One half of a small greased gearbox is needed; the other half exists. Datum: the output axis on the split plane; x outward into the new half, y to the rear, z up; mm.

- Axes along x at y = 0, 19.2 and 38.4, z = 0. Steel pins of 2 end at x = 10.0 and need support here; side load up to 15 N.
- Gears reach x = 6.7 and need 0.2 of end play. Largest tip radius 15, at y = 0 and 19.2.
- Worm: radius 4.2, vertical at y = 50.4 on the split plane.
- Motor above it, from z = 12 to 37: 20.1 wide, 15.1 thick, half in each part. Bearing bosses 6.1 across at both ends; terminals upward, 13.3 apart.
- Screws 2.2 x 6.5 into the other half at (y, z) = (-4, 20.8), (19.2, -20.8), (35.3, 32.3), (65.5, -4).
- Keep screw heads of 5.5 reachable at (-21.9, -23.1), (18.1, 27.9), (53.1, -23.1).
- Grease stays in.
- 50,000 a year.

Three pins, a motor and grease all have to be held when this half closes, so it is a moulded ABS tray with 2 mm walls.

The tray is 9.6 mm deep, 7.6 inside. Bosses of 5 mm rise from its floor to x = 6.9, which leaves the gears their 0.2 mm. Their holes take the last 3.1 mm of each pin, with a 45 degree lead-in that finds all three pins as the cover goes on. Beyond the lead-in, a pin at 15 N bears with 15 / (2 x 2.7) = 2.8 MPa. Outside, the bosses stand 2 mm proud, so the holes stay blind and tight to grease.

The motor lies in a pocket 20.3 mm wide. Half-round seats at both ends take its bearing bosses, and two openings let its terminals out. A wall 2 mm thick parts motor and gears.

Four lugs, 2 mm thick, carry the screws outside the greased room and leave the other three screw heads free.

The model, in FreeCAD:

```python
"""Gear cover. The brief's datum lies at (SPLIT_X, CAM_Y, AXLE_Z) here, which is (36.6, -16.1, 48.1); the axes point the same way."""

import math
import FreeCAD as App
import Part
from FreeCAD import Vector

DRAFT, LEAST_DRAFT = 1, 0.55
WALL = 2
SMALL_CLEAR = 2.4
OUTLET_Y = -60
OUTLET_Z = 70
ELEVATION = 30
FACE_AT = 28
STRIKER_L = 28
LUG_W = 6
LUG_AT = FACE_AT + STRIKER_L
CAM_BASE = 7
MODULE = 0.8
WHEEL = 36
PINION = 12
WORM_MODULE = 0.6
WORM_WHEEL = 28
WORM_PITCH_D = 7.2
CASE_X = 27
CASE_DEPTH = 9.6
CASE_HALF = 18
CASE_LUG = 2.8
SPLIT_X = CASE_X + CASE_DEPTH
WIDE_FACE = 4.6
NARROW_FACE = 3.8
END_PLAY = 0.2
PIN_D = 2
PIN_END = 46.6
PIN_SEAT = PIN_D + 0.1
FIRST_X = SPLIT_X - WIDE_FACE / 2
SECOND_X = FIRST_X + WIDE_FACE + 3 * END_PLAY
GEARS_END = SECOND_X + NARROW_FACE
M130_D = 20.1
M130_BODY = 25
M130_BOSS = 6.1
M130_APART = 13.3
SIN, COS = math.sin(math.radians(ELEVATION)), math.cos(math.radians(ELEVATION))


def bore_at(back, above=0):
    return OUTLET_Y + back * COS + above * SIN, OUTLET_Z - back * SIN + above * COS


CAM_Y, AXLE_Z = bore_at(LUG_AT - CAM_BASE, LUG_W / 2)
MIDDLE_Y = CAM_Y + MODULE * (WHEEL + PINION) / 2
WORM_WHEEL_Y = MIDDLE_Y + MODULE * (WHEEL + PINION) / 2
WORM_Y = WORM_WHEEL_Y + (WORM_MODULE * WORM_WHEEL + WORM_PITCH_D) / 2
MOTOR_Z = AXLE_Z + 12
CASE_FRONT, CASE_REAR, TOWER_FRONT = CAM_Y - CASE_HALF, WORM_Y + 12.3, WORM_Y - 12.3
TOWER_TOP = MOTOR_Z + M130_BODY + 2.3
CASE_SCREWS = [((CAM_Y - 4, AXLE_Z + CASE_HALF + CASE_LUG), 90), ((MIDDLE_Y, AXLE_Z - CASE_HALF - CASE_LUG), 90),
               ((TOWER_FRONT - CASE_LUG, TOWER_TOP - 7), 0), ((CASE_REAR + CASE_LUG, AXLE_Z - 4), 0)]


def lean(height, draft=DRAFT):
    return abs(height) * math.tan(math.radians(draft))


def rounded(width, depth, radius, at=(0, 0), turn=0):
    """Corners (y, z, radius) of a rectangle, turned by 0 or 90 degrees."""
    if turn == 90:
        width, depth = depth, width
    y, z = at
    return [(y + i * width / 2, z + k * depth / 2, radius) for i, k in ((-1, -1), (1, -1), (1, 1), (-1, 1))]


def outline(corners, x, inset=0):
    """Wire at x through square corners (y, z, radius), given counterclockwise and moved inwards by the inset."""
    points = [Vector(x, y, z) for y, z, _ in corners]
    ends = []
    for i, (_, _, radius) in enumerate(corners):
        before = (points[i] - points[i - 1]).normalize()
        after = (points[(i + 1) % len(points)] - points[i]).normalize()
        inwards = Vector(1, 0, 0).cross(before + after)
        corner = points[i] + inwards * inset
        if radius:
            r = radius - inset
            middle = corner + (after - before) * (r * (1 - math.sqrt(0.5)))
            ends.append((corner - before * r, middle, corner + after * r))
        else:
            ends.append((corner, None, corner))
    edges = []
    for i, (start, middle, end) in enumerate(ends):
        if middle is not None:
            edges.append(Part.Arc(start, middle, end).toShape())
        edges.append(Part.LineSegment(end, ends[(i + 1) % len(ends)][0]).toShape())
    return Part.Wire(edges)


def drafted(corners, root, tip, draft=DRAFT, bevel=0):
    """Extrudes an outline from its root to its tip, narrowing by the draft, with a chamfer around the tip."""
    sections = [outline(corners, root)]
    if bevel:
        height = abs(tip - root) - bevel * math.cos(math.radians(draft))
        sections.append(outline(corners, root + math.copysign(height, tip - root), lean(height, draft)))
    sections.append(outline(corners, tip, lean(tip - root, draft) + bevel))
    return Part.makeLoft(sections, True, True)


def pegs(places, root, tip, d, draft=DRAFT):
    """Round bosses, or the holes of core pins, d across at their tip."""
    height, way = abs(tip - root), Vector(1 if tip > root else -1, 0, 0)
    if draft:
        return [Part.makeCone(d / 2 + lean(height, draft), d / 2, height, Vector(root, y, z), way) for y, z in places]
    return [Part.makeCylinder(d / 2, height, Vector(root, y, z), way) for y, z in places]


def case_outline():
    low, high = AXLE_Z - CASE_HALF, AXLE_Z + CASE_HALF
    return [(CASE_FRONT, low, CASE_HALF - 2), (CASE_REAR, low, 2.5), (CASE_REAR, TOWER_TOP, 2.5),
            (TOWER_FRONT, TOWER_TOP, 2.5), (TOWER_FRONT, high, 0), (CASE_FRONT, high, CASE_HALF - 2)]


def case_room():
    low, high, rear = AXLE_Z - CASE_HALF + WALL, AXLE_Z + CASE_HALF - WALL, CASE_REAR - WALL
    return [(CASE_FRONT + WALL, low, CASE_HALF - 2 - WALL), (rear, low, 0), (rear, MOTOR_Z - WALL, 0),
            (TOWER_FRONT, MOTOR_Z - WALL, 0), (TOWER_FRONT, high, 0), (CASE_FRONT + WALL, high, CASE_HALF - 2 - WALL)]


def motor_openings():
    """Seats of the motor's two bearing bosses, and the holes of its terminals."""
    seats = Part.makeCylinder((M130_BOSS + 0.1) / 2, TOWER_TOP + 1 - AXLE_Z, Vector(SPLIT_X, WORM_Y, AXLE_Z))
    terminals = [Part.makeCylinder(3.4 / 2, TOWER_TOP - MOTOR_Z, Vector(SPLIT_X, WORM_Y + k * M130_APART / 2, MOTOR_Z + 1))
                 for k in (-1, 1)]
    return [seats] + terminals


def case_half(way, lug_height, bevel=0):
    """What both halves of the gear case share: the tray, the motor's cradle and four lugs. The gears run in grease."""
    half = drafted(case_outline(), SPLIT_X, SPLIT_X + way * CASE_DEPTH, DRAFT, bevel)
    for place, turn in CASE_SCREWS:
        half = half.fuse(drafted(rounded(2 * CASE_LUG + 2.4, 5, 2.4, place, turn), SPLIT_X, SPLIT_X + way * lug_height, LEAST_DRAFT))
    half = half.removeSplitter()
    for room in (case_room(), rounded(M130_D + 0.2, M130_BODY + 0.2, 0, (WORM_Y, MOTOR_Z + M130_BODY / 2))):
        half = half.cut(drafted(room, SPLIT_X, SPLIT_X + way * (CASE_DEPTH - WALL), LEAST_DRAFT))
    for opening in motor_openings():
        half = half.cut(opening)
    return half.removeSplitter()


axles, thrust, floor = [(y, AXLE_Z) for y in (CAM_Y, MIDDLE_Y, WORM_WHEEL_Y)], GEARS_END + END_PLAY, SPLIT_X + CASE_DEPTH - WALL
cover = case_half(1, WALL, 1)
for peg in pegs(axles, floor, thrust, 5) + pegs(axles, floor + WALL, PIN_END + 1.6, 5):
    cover = cover.fuse(peg)
cover = cover.removeSplitter()
holes = pegs(axles, thrust, PIN_END + END_PLAY, PIN_SEAT, LEAST_DRAFT)
holes += pegs(axles, thrust, thrust + 0.4, PIN_SEAT, 45)
holes += pegs([place for place, _ in CASE_SCREWS], SPLIT_X, SPLIT_X + WALL, SMALL_CLEAR, 0)
for hole in holes:
    cover = cover.cut(hole)

result = cover.removeSplitter()
Part.show(result)
```
